- Job: closes the underside of a tabletop box and carries its drawer. It also ties the two side walls together at the front, where no wall reaches down.
- Datum: middle of the box in plan, y toward the back.
- Side walls: inner faces at x = ±152.4. Back wall: inner face at y = 102.4. All three have a rebate along the lower inner edge, 4 high and 4.8 deep.
- The side walls end at y = -107.2; the part mustn't pass them.
- Drawer: 1.5 kg loaded, sliding on 12 mm wide tapes stuck on top, centred at x = ±146.4. A guide strip 12 wide is stuck along x = 0.
- Two 8 mm wooden pins at x = ±60, y = -92 stop the drawer. They are glued in from below once it is in place.
- Dry indoor use; 5,000 a year.

The drawer's weight comes down within 12 mm of the side walls, so the board hardly bends and can be thin. I take 4 mm MDF, a stock thickness that fills the rebates and lies flush with the foot of the walls.

It measures 314 x 214 mm. That leaves 0.2 mm at each edge for glue and for boards that vary, and the rebates hide the gap. Glued on three sides, it holds the open front square.

The outline and two holes are routed in one set-up. The holes are 8.1 mm, so the 8 mm pins slide in from below with a film of glue. They go right through, because the pins can only be fitted after the drawer. The tapes and guide strip are stuck to the plain face and need no grooves.

The model, in OpenSCAD:

```openscad
// Bottom.

$fn = 96;

WIDTH = 330;
DEPTH = 230;
WALL = 12;
PANEL = 4;
DRAWER_WALL = 6;
SKIN = 0.6;
PLAY = 0.2;  // fits in wood
INNER_W = WIDTH - 2 * (SKIN + WALL);
INNER_D = DEPTH - 2 * (SKIN + WALL);
REBATE = WALL - DRAWER_WALL - 2 * SKIN;  // the sides end where the drawer front begins
SIDE_LENGTH = INNER_D + 2 * REBATE;
FLOOR = [INNER_W + 2 * (REBATE - PLAY), SIDE_LENGTH - 2 * PLAY];
DOWEL_HOLE = 8.1;
DOWELS = [for (x = [-60, 60]) [x, -92]];

linear_extrude(PANEL)
    difference() {
        square(FLOOR, center = true);
        for (p = DOWELS)
            translate(p) circle(d = DOWEL_HOLE);
    }
```
